We need the upper shell of a pool robot, 20,000 a year. Heights are from the floor, other distances from the vertical pump axis.

- The chassis carries it at height 238 on six screw bosses, 4.2 mm screws, radius 46. A 79 mm water outlet passes through the middle, and a grille panel, 117 × 168 mm, is clamped on top by the same screws.
- Side panels meet its lower edge, which runs across the robot through (78, 87), (92, 133) and (220, 185), mirrored.
- On each side an 11.1 mm handle pin slides 108 mm fore and aft at height 204. Its shoe, 60 mm long and 29 mm high, runs in a rail whose front edge stands at 161.4. The rail is screwed up into the dome at 58 fore and aft, 144 out, height 220.
- A trim fin on each side is screwed on from below at 30 fore and aft, 91 out.

The handle can put 13.2 N m on one shoe. Trapped air must escape at the top. Sun, chlorine.

The shell lies in the sun and has large curved faces, so it is injection moulded in ASA with a 3 mm wall. The core draws downward; one slide on each side forms the handle slot.

1. The slot is 11.6 mm wide at the rail, which leaves the 11.1 mm pin 0.25 mm on each side.
2. The cheek beside the slot closes the rail's channel and takes the shoe's push. A bare 3 mm wall would have to bend under 13.2 N m, so five 1.6 mm ribs stand behind each cheek at 18 mm pitch. They run out under the roof as gussets.
3. Two bosses on each side, 8.6 mm across at the rail, take its screws.
4. A well in the roof, with its floor at 241, seats the grille panel and is clamped on the chassis bosses.
5. Air collects beside the well, so a tapered vent, about 12 mm wide at its foot, cuts through the well's wall there, under each fin. The core forms it without a slide.

The model, in CadQuery:

```python
"""Dome."""

import math
import cadquery as cq

DRAFT = 0.6
WALL = 3
WALL_R = 1.5
ROOT_R = 0.7
PILOT, CLEAR, BOSS = 3.4, 4.6, 8.6  # for the 4.2 thread-forming screw
VAULT_FOOT, VAULT_HALF, VAULT_TOP, VAULT_FULLNESS = 28, 180, 266.5, 2.21
VAULT_TAPER, VAULT_DROP, VAULT_SHOULDER, VAULT_SPAN = 0.022, 52, 4.8, 200
FLANK = [(200, 26), (204.5, 80), (187, 178)]
CHEEK = [(168.5, 186), (160.5, 275)]
CREASE_R = 3
LEDGE_R = 6
CHEEK_R = 8
BAND_HALF, BAND_TOP, BAND_BEVEL = 173.5, 259.5, 1.2
BAND_KNEE, BAND_ABOVE, BAND_BELOW = (84, 130), 0.235, 0.335
SEAM_LINE = [(78, 87), (92, 133), (220, 185)]
TOP_HALF = 58.5
WELL_Z, WELL_ARC = 241, ((TOP_HALF + 0.2, 85), 104)
GRILLE_R = 39.5
TOP_SCREW_R, TOP_SCREWS = 46, 6
FIN_SCREWS = [(x, 91) for x in (-30, 30)]
VENT_HALF, VENT_Y, VENT_TOP = 6, (98, 112), 260  # under each fin, at the highest place of the dome's inside
PIVOT_Z = 204
NOTCH_PITCH, NOTCHES, SLOT_W = 18, 7, 11.6
HANDLE_TRAVEL = NOTCH_PITCH * (NOTCHES - 1) / 2
RAIL_IN = 151
RAIL_OUT = 161.4
RAIL_TOP = 220
RAIL_SCREWS = [(x, 144) for x in (-58, 58)]
CHEEK_RIBS = [k * NOTCH_PITCH for k in range(-2, 3)]
GUSSET_ANGLE = 50  # the ribs behind each cheek run out under the roof, short of the vent


def lean(length, angle=DRAFT):
    return length * math.tan(math.radians(angle))


def polar(r, angle):
    return r * math.cos(math.radians(angle)), r * math.sin(math.radians(angle))


def pad(u0, u1, v0, v1, start, end, draft=DRAFT):
    """An oblong block from z = start to end, narrowing by its draft."""
    length, width, height = u1 - u0, v1 - v0, end - start
    narrowing = 2 * lean(height, draft)
    return (
        cq.Workplane("XY", origin=((u0 + u1) / 2, (v0 + v1) / 2, start))
        .rect(length, width)
        .workplane(offset=height)
        .rect(length - narrowing, width - narrowing)
        .loft(ruled=True)
    )


def boss(at, start, end, d, draft=DRAFT):
    """A round boss or core pin, d across at its start, narrowing by its draft."""
    length = end - start
    return cq.Workplane(obj=cq.Solid.makeCone(d / 2, d / 2 - lean(length, draft), length, cq.Vector(*at, start), cq.Vector(0, 0, 1)))


def pilot(at, start, end, d=PILOT):
    """A cored hole for a thread-forming screw."""
    return boss(at, start, end, d, 0.55)


SIDES = (0, 180)


def cut_sides(part, tools):
    """The part less the tools, at either side."""
    turned = [tool.rotate((0, 0, 0), (0, 0, 1), turn).val() for tool in tools for turn in SIDES]
    return part.newObject([part.val().cut(*turned).clean()])


def middle(edge):
    return edge.positionAt(0.5)


def sharp_edges(part, hollow=True):
    """The sharp edges at which two faces meet in a hollow, or else in a ridge."""
    body = part.val()
    sides = {}
    for face in body.Faces():
        for edge in face.Edges():
            sides.setdefault(edge.hashCode(), (edge, []))[1].append(face.normalAt(middle(edge)).normalized())
    found = []
    for edge, normals in sides.values():
        if len(normals) == 2 and normals[0].cross(normals[1]).Length > 0.4:
            # a step out of one face and behind the other stays in the material only at a hollow
            probe = middle(edge) + (normals[0] - normals[1]) * 0.1
            if body.isInside(probe) == hollow:
                found.append(edge)
    return found


def both_sides(half):
    """A y-z profile from its +y half."""
    return half + [(-y, z) for y, z in reversed(half)]


def arch(half, top, angle):
    c, s = polar(1, angle)
    r = (abs(c) ** VAULT_FULLNESS + abs(s) ** VAULT_FULLNESS) ** (-1 / VAULT_FULLNESS)
    return half * r * c, VAULT_FOOT + (top - VAULT_FOOT) * r * s


def curve(points):
    return cq.Edge.makeSpline(points, parameters=[float(k) for k in range(len(points))])


def vault(inset=0):
    def crown(y):
        return VAULT_TOP - VAULT_DROP * (abs(y) / VAULT_SPAN) ** VAULT_SHOULDER

    sections = []
    for y in range(-210, 211, 30):
        half = VAULT_HALF - VAULT_TAPER * math.hypot(y, 40) - inset
        top = crown(y) - inset * math.hypot(1, crown(y + 0.5) - crown(y - 0.5))
        points = []
        for t in range(0, 181, 15):
            x, z = arch(half, top, t)
            points.append(cq.Vector(x, y, z))
        sections.append(cq.Wire.assembleEdges([curve(points), cq.Edge.makeLine(points[-1], points[0])]))
    return cq.Solid.makeLoft(sections)


def flanks(inset=0):
    """The bowed sides, the ledges and the cheeks that the handle runs in."""
    low, wide, high = [(y - inset, z) for y, z in FLANK]
    high = (high[0] + 0.25 * inset, high[1] - 0.8 * inset)
    foot, top = [(y - inset, z - 0.7 * inset) for y, z in CHEEK]
    profile = (
        cq.Workplane("YZ", origin=(-200, 0, 0))
        .moveTo(*low)
        .threePointArc(wide, high)
        .lineTo(*foot)
        .lineTo(*top)
        .lineTo(-top[0], top[1])
        .lineTo(-foot[0], foot[1])
        .lineTo(-high[0], high[1])
        .threePointArc((-wide[0], wide[1]), (-low[0], low[1]))
        .close()
    )
    section = cq.Face.makeFromWires(profile.val())
    for (_, z), r in ((high, LEDGE_R - inset), (foot, CHEEK_R + inset)):
        section = section.fillet2D(r, [v for v in section.Vertices() if abs(v.Z - z) < 0.01])
    return cq.Solid.extrudeLinear(section, cq.Vector(400, 0, 0))


def hull(inset=0):
    """The body without its band."""
    return cq.Workplane(obj=vault(inset)).intersect(cq.Workplane(obj=flanks(inset)))


def band(inset=0):
    """What the sunk band leaves: its floor, and a bevel that rises to either side."""
    half, top, knee = BAND_HALF - inset, BAND_TOP - inset, 25.5

    def section(side, rise, y=None):
        def point(t):
            z = arch(BAND_HALF, BAND_TOP, t)[1] - BAND_KNEE[1]
            edge = BAND_KNEE[0] - (BAND_ABOVE * z if z > 0 else -BAND_BELOW * z) + BAND_BEVEL * rise + 0.35 * inset
            u, v = arch(half + rise, top + rise, t)
            return cq.Vector(u, side * (y or edge), v)

        runs = [[point(a + (b - a) * k / n) for k in range(n + 1)] for a, b, n in ((0, knee, 3), (knee, 180 - knee, 10), (180 - knee, 180, 3))]
        return cq.Wire.assembleEdges([*(curve(r) for r in runs), cq.Edge.makeLine(runs[2][-1], runs[0][0])])

    return cq.Solid.makeLoft([section(-1, 12, 215), section(-1, 12), section(-1, 0), section(1, 0), section(1, 12), section(1, 12, 215)], True)


def dome_body(inset=0):
    return (
        hull(inset)
        .edges()
        .filter(lambda e: middle(e).z > 230 and abs(middle(e).y) > 150 and e.Length() > 200)
        .fillet(max(CREASE_R - inset, WALL_R))
        .intersect(cq.Workplane(obj=band(inset)))
    )


def band_creases(part, hollow):
    return [e for e in sharp_edges(part, hollow) if abs(middle(e).y) < BAND_KNEE[0] and middle(e).z > 2 * VAULT_FOOT]


def above_seam():
    return cq.Workplane("YZ").polyline(both_sides(SEAM_LINE + [(SEAM_LINE[-1][0], 300)])).close().extrude(200, both=True)


def barrel(plane, arc, grow):
    """The plan of the top panel's well: two straight ends and two arcs."""
    (x, y), crest = arc
    x, y, crest = x + grow, y + grow / 2, crest + grow
    return (
        plane.moveTo(x, y)
        .threePointArc((0, crest), (-x, y))
        .lineTo(-x, -y)
        .threePointArc((0, -crest), (x, -y))
        .close()
    )


def handle_slot(start, end):
    length, grow = 2 * HANDLE_TRAVEL + SLOT_W, 2 * lean(end - start)
    return (
        cq.Workplane("XZ", origin=(0, start, PIVOT_Z))
        .slot2D(length, SLOT_W)
        .workplane(offset=start - end)
        .slot2D(length + grow, SLOT_W + grow)
        .loft(ruled=True)
    )


def dome_well(wall=0):
    height = 280 - (WELL_Z - wall)
    floor = barrel(cq.Workplane("XY", origin=(0, 0, WELL_Z - wall)), WELL_ARC, wall)
    well = barrel(floor.workplane(offset=height), WELL_ARC, wall + lean(height)).loft(ruled=True)
    return well.faces("<Z").edges().fillet(WALL_R + wall)


def dome_vent():
    """The air under the dome leaves through it into the fin, and through the fin's window."""
    return pad(-VENT_HALF, VENT_HALF, *VENT_Y, WELL_Z - WALL - 1, VENT_TOP, 5)


def make_room():
    """The hollow of the dome, round the well, the screw bosses and the ribs."""
    rib_foot = RAIL_TOP + 0.3
    under_gussets = (
        cq.Workplane("YZ")
        .polyline([
            (RAIL_IN + 10, rib_foot - lean(10, GUSSET_ANGLE)),
            (RAIL_IN - 60, rib_foot + lean(60, GUSSET_ANGLE)),
            (RAIL_IN - 60, rib_foot - lean(10, GUSSET_ANGLE)),
        ])
        .close()
        .extrude(100, both=True)
    )
    room = dome_body(WALL).cut(dome_well(WALL))
    well_rim = [e for e in sharp_edges(room, hollow=False) if middle(e).z > WELL_Z and abs(middle(e).x) < TOP_HALF + 2 * WALL]
    creases = [e for e in band_creases(room, hollow=False) if middle(e).z < WELL_Z - WALL]
    room = room.newObject(well_rim + creases).fillet(1)
    room = cut_sides(room, [boss(at, RAIL_TOP, 260, BOSS, -DRAFT) for at in RAIL_SCREWS])
    room = cut_sides(room, [pad(x - 0.8, x + 0.8, y, 170, RAIL_TOP, 260, -DRAFT) for x, y in RAIL_SCREWS])
    room = cut_sides(room, [pad(x - 0.8, x + 0.8, VENT_Y[1], 170, rib_foot, VAULT_TOP, -DRAFT).cut(under_gussets) for x in CHEEK_RIBS])
    roots = [e for e in sharp_edges(room, hollow=False) if middle(e).z > RAIL_TOP + 1 and abs(middle(e).y) > VENT_Y[1]]
    return room.newObject(roots).fillet(ROOT_R)


def make_dome():
    dome = dome_body()
    dome = dome.newObject(band_creases(dome, hollow=True)).fillet(WALL_R)
    dome = dome.intersect(above_seam()).cut(make_room()).cut(dome_well())
    dome = cut_sides(dome, [handle_slot(RAIL_OUT, 175), dome_vent()])
    dome = cut_sides(dome, [pilot(at, RAIL_TOP, RAIL_TOP + 23.5) for at in RAIL_SCREWS])
    floor_holes = (
        cq.Workplane("XY", origin=(0, 0, WELL_Z - WALL))
        .circle(GRILLE_R)
        .polarArray(TOP_SCREW_R, 0, 360, TOP_SCREWS)
        .circle(CLEAR / 2)
        .pushPoints(FIN_SCREWS + [(-x, -y) for x, y in FIN_SCREWS])
        .circle(CLEAR / 2)
        .extrude(WALL)
    )
    return dome.cut(floor_holes)


result = make_dome()
```
